With its extraction hose off, an oven's exhaust spigot is an open pipe at the back of the case. Please design a guard for its end that no 12 mm finger can pass.

The spigot is a stainless tube, 99 mm outside and 97.4 inside, and the guard belongs on its end face. A 100 mm hose pushes on over both, so nothing may stand out beyond the tube's outside. Inside, the edge of a turning damper disc comes within about 4 mm of the tube's end.

All cooling air and flux fumes leave this way, at up to 280 °C when cooling begins. The room's extraction draws at only 10 to 30 Pa, so keep as much of the bore open as you can. We make 2,000 ovens a year, with one guard each.

A flat disc does the job: it takes no room from the damper and adds only its thickness to the spigot. I laser cut it from 1 mm stainless 304, which suits hot flux fumes and welds to the stainless tube. No tool is needed for 2,000 a year.

The disc is 99 mm across, flush with the tube, so the hose slides over it.

Its slots are 8 mm wide, which stops a 12 mm finger with a good margin. They stand 10 mm apart in nine rows, leaving bars of 2 mm. A 3 mm bar down the middle halves every row, so the longest slot is 44 mm and the thin bars are held at mid-span.

The slots shorten towards top and bottom to follow the circle. All of them end inside the bore, and the rim is at least 1.4 mm wide, so the 0.8 mm tube wall meets solid metal all round. Together they open about 4,800 of the bore's 7,450 mm², or 65%.

The part in build123d (millimetres):

```python
"""Exhaust guard. It closes the spigot to fingers."""

import math
from build123d import *

SIDES = (1, -1)
SPIGOT_D = 99
GUARD_T, GUARD_SLOT, GUARD_PITCH = 1, 8, 10
GRILLE_SLOT, GRILLE_PITCH = 5, 7.5


def grille(x, z, d, slot=GRILLE_SLOT, pitch=GRILLE_PITCH, rows=None):
    """Two banks of slots that fill a circle."""
    rows = rows or int(d / pitch) - 1
    for k in range(rows):
        rise = (k - (rows - 1) / 2) * pitch
        length = round(math.sqrt(d * d / 4 - rise * rise)) - 2
        with Locations(*[(x + s * (length / 2 + 1.5), z + rise) for s in SIDES]):
            SlotOverall(length, slot, mode=Mode.SUBTRACT)


with BuildPart() as guard:
    with BuildSketch():
        Circle(SPIGOT_D / 2)
        grille(0, 0, SPIGOT_D - 7, GUARD_SLOT, GUARD_PITCH, SPIGOT_D // GUARD_PITCH)
    extrude(amount=GUARD_T)

result = guard.part
```
